**Background:** In each pole of a fuse disconnector, this part joins the fuse's upper cap to the wire terminal. Positions run from the fuse carrier's pivot, x outward and z up, in mm on the pole's middle plane.

**Requirements**

- Carry 32 A in a closed indoor board.
- Grip a cap 14.3 mm across, around x 22.3, z -2.7. The shut fuse rises outward at 30°.
- The cap swings in and out about the pivot. A separate steel spring presses each side of the grip with about 15 N.
- Stay clear of the open carrier's upright tube, 17 mm across, axis at x 13.5.
- Enter a terminal cage 10 mm wide, from x 39 to 47, with the underside at z -26.5. Wire and steel pad squeeze it there with 2,500 N.
- Housing slots 12.2 mm broad can hold it at x 34.4, z -13.5 and at x 36 to 39, z -26.1.
- 150,000 a year.

Current decides the material and the section. The part is stamped from 0.8 mm copper and silver plated; the steel spring supplies the grip, so the metal need not be springy. Jaws, strap and tail are one piece, which leaves no joint between them to heat up.

The 12 mm strap carries 32/(12 × 0.8) = 3.3 A/mm². The tail narrows to 9.2 mm to enter the 10 mm cage, where the wire lies against it and takes over the current.

The jaws are 8 mm wide and stand 13.9 mm apart at the cap's axis. They lean in 4° past its middle, so they draw the cap home. Their tips flare to 16 mm to catch it. The edges facing the open carrier are cut back to the vertical, about 1 mm clear of its tube; square corners would touch it.

A leaving cap drags with about 2 × 15 × 0.3 = 9 N. The strap therefore runs 1.3 mm past the jaws as a toe, which the upper slot holds down. Bends have an inside radius of one thickness.

CAD program (build123d, mm):

```python
"""Upper contact, drawn from the housing's origin: the carrier's pivot, the brief's datum, lies at x -4, z 49.5."""

from math import cos, radians, sin, tan
from build123d import *

SIDE = Plane.XZ
PITCH = 27
HALF = PITCH / 2
PIVOT, SWING = (-4, 49.5), 60
SHUT = Pos(*PIVOT) * Rot(0, 0, -SWING)


def shut(u, s):
    """(x, z) of a point of the shut carrier."""
    return tuple((SHUT * Pos(u, s)).position)[:2]


def polar(r, angle):
    return r * cos(radians(angle)), r * sin(radians(angle))


FUSE_D = 14.3
CAP_L = 12
FUSE_U, FUSE_S = 13.5, -29.5
END = 46
COPPER_T, COPPER_R, STRAP_W = 0.8, 0.8, 12
JAW_W, JAW_REACH, JAW_NIP, JAW_LEAN = 8, 15, 0.2, 4
CREST, FLARE_L, FLARE, BEVEL_AT, STRAP_RUN, STRAP_TOE = 1.2, 2.2, 30, -2.2, 1.8, 1.3
UPPER_S, LOWER_S = 18, FUSE_S + CAP_L / 2
ENTRY_Z = 15.5
ENTRY_H = 7.7
TAIL_Z, TAIL_W, TAIL_X = ENTRY_Z + ENTRY_H - 0.2, 9.2, (34.8, 42.5)  # the wire meets the tail before the entry's roof


def span(x0, x1, z0, z1, mode=Mode.ADD):
    """A rectangle by its edges, in the open sketch."""
    with Locations(((x0 + x1) / 2, (z0 + z1) / 2)):
        Rectangle(abs(x1 - x0), abs(z1 - z0), mode=mode)


def outline(points, mode=Mode.ADD):
    """A polygon, in the open sketch."""
    turn = sum(a[0] * b[1] - a[1] * b[0] for a, b in zip(points, points[1:] + points[:1]))
    Polygon(*(points if turn > 0 else points[::-1]), align=None, mode=mode)


def mirrored(half):
    return [(-a, b) for a, b in half[::-1]] + half


def bent(path, thickness, radius):
    """Section of a strip bent along a middle line."""
    with BuildSketch() as section:
        with BuildLine():
            FilletPolyline(*path, radius=radius + thickness / 2)
        trace(line_width=thickness)
    return section.sketch


def clip_plane(end):
    """The section through the upper (1) or lower (-1) clip: origin on the fuse's axis, y toward the jaws' tips."""
    x, z = shut(FUSE_U, UPPER_S if end > 0 else LOWER_S)
    along = polar(end, 90 - SWING)
    return Plane((x, 0, z), x_dir=(0, 1, 0), z_dir=(along[0], 0, along[1]))


def jaw_y(height):
    """The jaws lean in past the cap's middle, so they draw it home."""
    return FUSE_D / 2 - JAW_NIP + COPPER_T / 2 - height * tan(radians(JAW_LEAN))


JAW_ROOT = -JAW_REACH - COPPER_T / 2
JAW_PATH = mirrored([(jaw_y(JAW_ROOT), JAW_ROOT), (jaw_y(CREST), CREST),
                     (jaw_y(CREST) + polar(FLARE_L, FLARE)[1], CREST + polar(FLARE_L, FLARE)[0])])


def strap_path(end):
    """From the toe, which holds the clip down as the fuse leaves it, to the tip of the tail."""
    u, s = FUSE_U - end * JAW_ROOT, UPPER_S if end > 0 else LOWER_S
    knee, z = shut(u, s - JAW_W / 2 - STRAP_RUN), TAIL_Z + COPPER_T / 2
    return [shut(u, s + JAW_W / 2 + STRAP_TOE), knee, (knee[0], z), (end * TAIL_X[1], z)]


end = 1

edge = (UPPER_S if end > 0 else LOWER_S) - JAW_W / 2
with BuildPart() as contact:
    with BuildSketch(clip_plane(end)):
        add(bent(JAW_PATH, COPPER_T, COPPER_R))
    extrude(amount=JAW_W / 2, both=True)
    with BuildSketch(SIDE), Locations(SHUT * Pos(FUSE_U - end * BEVEL_AT, edge)):  # clear of the open carrier's tube
        outline([(0, 0), (-end * 9, 9 * tan(radians(90 - SWING))), (-end * 9, -1), (0, -1)])
    extrude(amount=HALF, both=True, mode=Mode.SUBTRACT)
    with BuildSketch(SIDE):
        add(bent(strap_path(end), COPPER_T, COPPER_R))
    extrude(amount=STRAP_W / 2, both=True)
    with BuildSketch(Plane.XY.offset(TAIL_Z)):  # the tail enters the cage
        for side in (1, -1):
            span(end * TAIL_X[0], end * END, side * TAIL_W / 2, side * STRAP_W)
    extrude(amount=2, both=True, mode=Mode.SUBTRACT)

result = contact.part
```
